The back plate of a wearable lifting aid slides up and down a 22 mm post. Two of these parts tie the plate to the post.

Requirements, measured from the post's axis:

- It holds a flanged polymer bush, 25 mm outside, 15 mm long, with a 29 mm flange.
- The plate's face lies 15 mm away. Its nuts take M5 × 10 button-head screws 24 mm to each side, and their far ends lie 5 mm behind that face.
- 22 mm tubes run beside it, 38 mm out and also 15 mm off the plate.
- The post may pull it off the plate with 750 N or press it on with 1,300 N.
- Both places use the same part, one of them turned end for end.
- Indoor dust and sweat; 400 a year.

One constant profile with a precise bore is a job for milling from flat bar, here 6061-T6. The part is 15 mm long, as the bush is, and symmetric, so it serves at both places.

The boss is 31 mm wide round a 25 mm bore, which leaves a 3 mm wall, or 2.5 mm toward the plate, and bears the whole of the bush's 29 mm flange. It runs straight down to the plate, so the pressing load goes directly into it.

The feet are 4 mm thick. A 10 mm screw then passes the nut's far end by 1 mm. They spread to 58 mm, and stay low enough to pass under the neighbouring tubes.

Pulling off bends the feet: 375 N a side on 8.5 mm gives 3.2 N m, and 15 × 4² / 6 = 40 mm³ makes that 80 MPa. A 3.5 mm fillet eases the corner between boss and foot. The bore's edges are chamfered to lead the bush in.

The model, in CadQuery:

```python
"""Post guide. The post runs along y through the origin."""

import cadquery as cq

M5_CLEAR = 5.5
POST_BUSH = 25
LEAD_IN = 0.5
GUIDE_WIDTH = 58
GUIDE_FOOT = 4
GUIDE_BOSS = 31
GUIDE_SCREW = 24
CLAMP_THICK = 15
CLAMP_RISE = 15
CAP_FILLET = 3.5

guide = (
    cq.Workplane("XZ")
    .workplane(offset=-CLAMP_THICK / 2)
    .moveTo(-GUIDE_WIDTH / 2, -CLAMP_RISE)
    .hLineTo(GUIDE_WIDTH / 2)
    .vLineTo(GUIDE_FOOT - CLAMP_RISE)
    .hLineTo(GUIDE_BOSS / 2)
    .vLineTo(0)
    .threePointArc((0, GUIDE_BOSS / 2), (-GUIDE_BOSS / 2, 0))
    .vLineTo(GUIDE_FOOT - CLAMP_RISE)
    .hLineTo(-GUIDE_WIDTH / 2)
    .close()
    .extrude(CLAMP_THICK)
)
guide = (
    guide.edges("|Y")
    .filter(lambda e: e.Center().z < -1 and abs(e.Center().x) < GUIDE_SCREW)
    .fillet(CAP_FILLET)
)
guide = guide.edges("|Y").filter(lambda e: abs(e.Center().x) > GUIDE_SCREW).fillet(1)

guide = guide.faces("<Y").workplane(origin=(0, 0, 0)).hole(POST_BUSH)
guide = (
    guide.edges("%CIRCLE")
    .filter(lambda e: abs(e.radius() - POST_BUSH / 2) < 0.01)
    .chamfer(LEAD_IN)
)

guide = (
    guide.faces("<Z")
    .workplane(origin=(0, 0, 0))
    .rarray(2 * GUIDE_SCREW, 1, 2, 1)
    .hole(M5_CLEAR)
)

result = guide
```
